The lower suspension arm of a small rover swings on this pivot, in wet grit. The arm's fork is 56 mm wide outside and 38.3 mm inside, with 6 mm holes in both cheeks. Between them sits a 36 mm wide lug with two 6 mm bore bushes, 30 mm apart at their middles, whose 1 mm flanges all but touch the cheeks. The pivot must stay still in the fork and turn only in the bushes, and it has to come out with hand tools. When the laden rover hits a wall at walking pace, each bush pushes on it with about 4 kN, in opposite directions. Plan on 160 a year.

Bending decides the material. Even if the cheeks carry at their inner edges, 4.15 mm from the bushes' middles, 3.1 kN there gives 13 N m, or about 620 MPa in a 6 mm pin. Mild steel would stay bent, so I choose toughened 42CrMo4, turned from bar and zinc plated against the wet. The knock is still to be tested.

The shank is 5.96 mm, which slides through the bushes with 0.04 mm of play. Only the first 3 mm under the head are knurled up to 6.02 mm. That part presses into one cheek and stops the pin from turning, while the rest goes in easily.

A 10 x 1.5 mm head stops it at one side. At the other, a 5 mm groove takes a standard E-clip, 56.1 mm from the head, so the fork keeps 0.1 mm of end play. Pull the clip, tap the end, and the pin is out. A 0.5 mm chamfer helps it find the second bush.

The model, in build123d:

```python
"""Long pin."""

from build123d import *

PIN_D, PIN_PLAY = 6, 0.04
PIN_HEAD, PIN_TAIL = (10, 1.5), 2.5
PIN_LAND, PRESS = 3, 0.02  # under its head a pin is knurled, and tight in the fork
CLIP_GROOVE = (5, 0.75)  # DIN 6799 5
END_PLAY = 0.15
FORK_Y, WIDE_FORK_Y, FOOT_Y = 16, 28, 18.8  # half widths of the arms
SHOCK_Y = 23  # behind the axle
EYE_W = 8
CLEVIS_W = 16


def half_section(*points):
    """An outline of (radius, z) to revolve about z."""
    with BuildSketch(Plane.XZ) as sketch:
        Polygon(*points, align=None)
    return sketch.sketch


def pin_profile(grip, tight):
    r, (head, high), (groove, wide) = (PIN_D - PIN_PLAY) / 2, PIN_HEAD, CLIP_GROOVE
    end = -grip - PIN_TAIL
    neck = [(r, -PIN_LAND - 0.5), ((PIN_D + PRESS) / 2, -PIN_LAND), ((PIN_D + PRESS) / 2, 0)] if tight else [(r, 0)]
    return [(0, end), (r - 0.5, end), (r, end + 0.5), (r, -grip - wide), (groove / 2, -grip - wide), (groove / 2, -grip), (r, -grip), *neck, (head / 2, 0), (head / 2, high), (0, high)]


FOOT_HEAD_Y = SHOCK_Y + EYE_W / 2 + END_PLAY
GRIPS = {"fork": 2 * FORK_Y + 0.1, "wide": 2 * WIDE_FORK_Y + 0.1, "foot": FOOT_HEAD_Y + FOOT_Y + 0.1, "top": CLEVIS_W + 0.1}
grip = GRIPS["wide"]
tight = True

with BuildPart() as pin:
    revolve(half_section(*pin_profile(grip, tight)), Axis.Z)

result = pin.part
```
